The rotor does the pumping in a turbomolecular pump. It floats on magnets and spins at 48,000 rpm, clockwise seen from the inlet. Heights are in mm above the shaft's end face.

- Take in 450 L/s of nitrogen through a 138 bore, and compress from 1e-7 to 0.1 mbar.
- Shaft: steel head 40 across, with a 16 recess 5 deep and six M4 threads on a 31 circle.
- Inside stands a fixed column, 67 across up to -16, tapering to 53 at -9, with a 52 cap up to -6.5. Its foot screws reach -93.
- Thirteen stator rows: eight 2.5 tall, every 7 from -88; three 3.5 tall, every 10 from -32; two 6 tall, at -2 and 14. Their bores are 86, 86 and 60. Leave 1 mm.
- At most 1.1 kg, balanced, removable from the shaft.
- Thin nitrogen, argon or hydrogen, at an estimated 105 °C.
- 600 a year.

Nitrogen strikes an opening at 11.8 L/s per cm². Between 136 mm tips and a 62 mm root the top row offers 115 cm², or 1,360 L/s, so the blades must keep 33%. Their tips move at π × 0.136 × 800 = 342 m/s.

Fourteen rows fit around the stators. The top two have 20 blades at 35°, 8 mm tall, to capture gas. Three have 36 at 30°. The lowest nine have 48 at 20°, only 2.5 mm tall, to compress it.

I turn one piece of 7075-T6 and mill the blades on five axes; there are no disc joints to shift the balance. The lowest rows still leave a cutter 1.8 mm at the roots.

The 71 mm bore clears the column by 2 mm. The skirt runs at an estimated 200 MPa, still to be tested, so it bears no holes; balance screws go in the top face. A 16.015 mm spigot sits in the steel recess and tightens as it warms. A central M6 thread jacks the rotor off.

CAD program (CadQuery, mm):

```python
"""Rotor."""

from math import radians, tan
import cadquery as cq

EDGE = 0.5
PITCH = {3: 0.5, 4: 0.7, 5: 0.8, 6: 1, 8: 1.25}
CLEAR = {3: 3.4, 4: 4.5, 5: 5.5, 6: 6.6}
ROTOR_HOLES = (31, 6, 0)
TOP_BALANCE = (53, 8, 0)
STACK_Z = 67


class Stage:
    def __init__(self, drum, root, row_h, blades, angle, thick, stator_h):
        self.drum = drum
        self.root = root
        self.row_h = row_h
        self.blades = blades
        self.angle = angle
        self.thick = thick
        self.stator_h = stator_h


LOW = Stage(drum=84, root=108, row_h=2.5, blades=48, angle=20, thick=0.6, stator_h=2.5)
MID = Stage(drum=84, root=92, row_h=4.5, blades=36, angle=30, thick=0.9, stator_h=3.5)
TOP = Stage(drum=58, root=62, row_h=8, blades=20, angle=35, thick=0.8, stator_h=6)
STAGES = [LOW] * 8 + [MID] * 3 + [TOP] * 2
ROTOR_D = 136
ROW_GAP = 1
SKIRT_Z = STACK_Z - ROW_GAP - LOW.row_h
ROWS = [(SKIRT_Z, LOW)]
SHOULDER_Z = STACK_Z
for s in STAGES:
    ROWS.append((SHOULDER_Z + s.stator_h + ROW_GAP, s))
    SHOULDER_Z += s.stator_h + s.row_h + 2 * ROW_GAP
ROTOR_TOP_Z = SHOULDER_Z - ROW_GAP
WEB_Z, WEB_T, BELL_D, BELL_TOP_D, ROTOR_RECESS_D, BALANCE_DEPTH = 155, 11, 71, 41, 42, 5
SPIGOT_D = 16
SPIGOT_H = 4
SHRINK = 0.015


def boss(d, z0, z1):
    return cq.Workplane("XY", origin=(0, 0, z0)).circle(d / 2).extrude(z1 - z0)


def holes(circle, d, z0, z1):
    across, count, first = circle
    return (
        cq.Workplane("XY", origin=(0, 0, z0))
        .polarArray(across / 2, first, 360, count)
        .circle(d / 2)
        .extrude(z1 - z0)
    )


def tapped(circle, size, z, depth):
    """Blind threads down from the face at z, drilled three pitches deeper."""
    thread = holes(circle, size, z - depth, z)
    drill = holes(circle, size - PITCH[size], z - depth - 3 * PITCH[size], z)
    return thread.union(drill)


def turned(points):
    return cq.Workplane("XZ").polyline(points).close().revolve(360, (0, 0), (0, 1))


def blade(stage):
    plane = cq.Workplane("YZ", origin=(stage.root / 2 - 1, 0, 0))
    width = stage.row_h / tan(radians(stage.angle)) + stage.thick
    tips = cq.Workplane("XY").cylinder(2 * stage.row_h, ROTOR_D / 2).rotate((0, 0, 0), (0, 0, 1), 180)
    return (
        plane.transformed(rotate=(0, 0, -stage.angle))
        .rect(ROTOR_D, stage.thick)
        .extrude(ROTOR_D / 2)
        .intersect(plane.rect(width, stage.row_h).extrude(ROTOR_D / 2))
        .intersect(tips)
    )


def rotor_bell():
    """The turned rotor, about the face that sits on the shaft."""
    skirt, top = SKIRT_Z - WEB_Z, ROTOR_TOP_Z - WEB_Z
    cone = (BELL_D - BELL_TOP_D) / 2
    spigot_r = (SPIGOT_D + SHRINK) / 2  # the spigot sits in the steel head, so heat and speed tighten it
    part = cq.Workplane("XY")
    for z, stage in ROWS:
        part = part.union(boss(stage.drum, skirt, z - WEB_Z + stage.row_h))
        part = part.union(boss(stage.root, z - WEB_Z, z - WEB_Z + stage.row_h))
    bell = turned([
        (0, skirt),
        (BELL_D / 2 + EDGE, skirt),
        (BELL_D / 2, skirt + EDGE),
        (BELL_D / 2, -cone),
        (BELL_TOP_D / 2 + SPIGOT_H, -SPIGOT_H),
        (BELL_TOP_D / 2, -SPIGOT_H),
        (BELL_TOP_D / 2, 0),
        (spigot_r, 0),
        (spigot_r, -SPIGOT_H),
        (0, -SPIGOT_H),
    ])
    recess = turned([
        (0, WEB_T),
        (ROTOR_RECESS_D / 2, WEB_T),
        (ROTOR_RECESS_D / 2, top - EDGE),
        (ROTOR_RECESS_D / 2 + EDGE, top),
        (0, top),
    ])
    return part.cut(bell).cut(recess)


# The skirt runs at 200 MPa and bears no holes: it is balanced by scraping its bore
shapes = {stage: blade(stage).solids().val() for stage in (LOW, MID, TOP)}
blades = [
    shapes[s].moved(cq.Location(cq.Vector(0, 0, z - WEB_Z + s.row_h / 2), cq.Vector(0, 0, 1), 360 * (k + 0.5) / s.blades))
    for z, s in ROWS
    for k in range(s.blades)
]
result = (
    rotor_bell()
    .cut(holes(ROTOR_HOLES, CLEAR[4], 0, WEB_T))
    .cut(boss(6, -SPIGOT_H, WEB_T))  # M6: vents the shaft's recess, and takes a screw that jacks the rotor off
    .cut(tapped(TOP_BALANCE, 3, ROTOR_TOP_Z - WEB_Z, BALANCE_DEPTH))
    .union(cq.Compound.makeCompound(blades))
)
```
